We need the upright for the welded stand under a palletizing robot. Four stand at the corners of a 1,820 × 1,200 mm rectangle.

Heights from the floor:
- A foot plate 320 mm square and 15 mm thick lies under each upright.
- Two beams, 150 mm square, butt against two adjacent sides with their tops at 1,082 mm. They are welded all round.
- A thin plate closes the top, which should end just above the beams.
- On two of the four, a 60 mm square rail meets one side at 260 mm.

Each carries up to 20 kN downward. The robot's swing pushes the beams sideways with 1.8 kN per upright, and a crash into its end stop with 6.7 kN. The tool works 3.15 m from the turning axis, so sway matters more than strength. Dusty hall, painted. 800 a year.

Sway sets the section. I use S235 square tube, 180 × 180 × 6 mm, sawn square to 1,069 mm. That takes it from the foot plate to 1,084 mm, 2 mm above the beams. A fillet along a beam's top rises 4 mm or more, so it does not stay clear of the closing plate: weld the plate on first, and let the beams' top fillets run into its weld.

As a cantilever about 990 mm high, 1.8 kN moves its top 0.14 mm. The uprights stand 1.09 m from the turning axis, so the tool 3.15 m out moves about 0.4 mm. A 100 × 100 × 6 tube has a sixth of the stiffness and would let the tool move some 2.5 mm.

Strength is then ample: the crash gives 6.7 kN × 0.99 m over 227 cm³, or 29 MPa, and at most 41 MPa if it pushes toward a corner.

The tube's outer corners have a 12 mm radius, which leaves a flat of 156 mm. The 150 mm beams land wholly on it, so their welds need no filling at the corners. There are no holes. The saw cut is the only operation before welding.

CAD program (OpenSCAD, mm):

```openscad
// Leg, upright: z = 0 is its lower end, on the foot plate, 15 mm above the floor.

$fn = 96;

DECK_HEIGHT = 1100;  // floor to the base's mounting face
LEG = 180;
TUBE_WALL = 6;
DECK = [1560, 1200, 20];
FOOT = [320, 15];
DECK_SKIM = 2;
DECK_UNDER = DECK_HEIGHT + DECK_SKIM - DECK[2];
LEG_LENGTH = DECK_UNDER + 2 - FOOT[1];

module rounded_square(size, r) {
    offset(r = r)
        square(size - 2 * r, center = true);
}

module square_tube(size, wall, length) {
    linear_extrude(height = length)
        difference() {
            rounded_square(size, 2 * wall);
            rounded_square(size - 2 * wall, wall);
        }
}

square_tube(LEG, TUBE_WALL, LEG_LENGTH);
```
